On a sheet shear's left upright, this part holds the upper journal of the 0.35 mm eccentric shaft that sets the blade gap, and shows the setting. From the journal's axis and the upright's top, in mm: its bush is 23 across; the side plate's seat lies 22 outboard, with 11 mm screw holes 100 and 35 in front, 35 and 230 behind, and 8 mm dowel holes 68 in front and 190 behind, all 15 down; the lever swings 15° either side of forward, with a 6 mm limit pin at 24, M8 clamp screw at 90, pointer tip at 104; an M24 eye 65 behind lifts 1450 kg, and a cover hangs from M6 screws 114 in front, 17 inboard and 8 outboard. The guide bar ends 30.2 down, a moving guard passes 32 inboard, the cut pushes the journal rearward with up to 12 kN; 60 are needed yearly.

Tenths of a millimetre in the blade gap depend on this journal, so the cap must not creep on the side plate. The four M10 screws pass 11 mm holes and could let it slip by 0.5 mm. Two 8 mm dowels fix it; sharing 12 kN, they see 12,000 / (2 x 50) = 120 N/mm² in shear.

It is a bright S355 flat bar, 50 x 30 x 397 mm, milled, reamed and tapped.

- **Thickness of 30 mm:** it leaves 10 mm of steel above and below each M10 thread, gives the M24 eye its thread, and clears the guide bar by 0.2 mm.
- **Inboard edge at 28 mm:** at full swing the clamp screw's tip reaches 27.3 mm, and still lands on the cap. The moving guard keeps 4 mm.
- **Scale:** five milled ticks, 4.5° apart, lie at the pointer's tip. From the middle, one tick changes the gap by 0.35 x sin 4.5° = 0.027 mm.
- **Limit pin:** its hole is blind, 14 mm deep.

The model, in OpenSCAD:

```openscad
// Left cap.

$fn = 96;
EPS = 0.01;

FRAME_X = 1720;
BACK_Y = 340;
UPRIGHT_Y = -57;
UPRIGHT_Z = 1282;
GUIDE_X = 1700;
GUIDE_Y = 70;
GUIDE_Z = [890, 1252];
GUIDE_SEAT = 2;
CAP_X = 1672;
CAP_Z = (GUIDE_Z[1] + UPRIGHT_Z) / 2;
CAP_DOWELS = [for (y = [2, 260]) [y, CAP_Z]];
EYE_Y = 135;
CAP_HOLES = [for (y = [-30, 35, 105, 300]) [y, CAP_Z]];
JAW_COVER_HOLES = [for (x = [1683, 1708]) [x, -44]];
POINTER_R = 90;
LIMIT_R = 24;  // the pin that ends a lever's swing
LIMIT_D = 6;
LIMIT_DEPTH = 12;
GAP_TICKS = [for (k = [-2:2]) k * 4.5];
TICK_W = 1;
TICK_DEPTH = 0.5;
JOURNAL_BUSH_D = 23;

NX = [0, -90, 0];
PZ = [0, 0, 0];
NZ = [180, 0, 0];

// A hole from a face at place, sunk that way.
module drill(d, depth, place = [0, 0, 0], way = PZ) {
    translate(place)
        rotate(way)
            translate([0, 0, -EPS])
                cylinder(d = d, h = depth + EPS);
}

// A round-ended slot along a radius, sunk from the top.
module tick(angle) {
    translate([0, 0, -TICK_DEPTH])
        linear_extrude(TICK_DEPTH + EPS)
            rotate(angle - 90)
                hull()
                    for (r = [12, 20])
                        translate([POINTER_R + r, 0])
                            circle(d = TICK_W);
}

module right_cap() {
    seat = FRAME_X + GUIDE_SEAT - GUIDE_X;
    thickness = UPRIGHT_Z - GUIDE_Z[1];

    difference() {
        translate([CAP_X - GUIDE_X, UPRIGHT_Y - GUIDE_Y, -thickness])
            cube([seat - (CAP_X - GUIDE_X), BACK_Y - UPRIGHT_Y, thickness]);

        drill(JOURNAL_BUSH_D, thickness + EPS, way = NZ);
        drill(LIMIT_D, LIMIT_DEPTH + 2, [0, -LIMIT_R, 0], NZ);
        drill(24, thickness + EPS, [0, EYE_Y - GUIDE_Y, 0], NZ);  // for the eye bolt that lifts the machine
        for (p = CAP_DOWELS)
            drill(8, 22, [seat, p[0] - GUIDE_Y, p[1] - UPRIGHT_Z], NX);
        for (p = CAP_HOLES)
            drill(10, 28, [seat, p[0] - GUIDE_Y, p[1] - UPRIGHT_Z], NX);
        for (p = JAW_COVER_HOLES)
            drill(6, 14, [p[0] - GUIDE_X, p[1] - GUIDE_Y, -thickness]);
        for (angle = GAP_TICKS)  // the blade gap's scale
            tick(angle);
    }
}

mirror([1, 0, 0])
    right_cap();
```
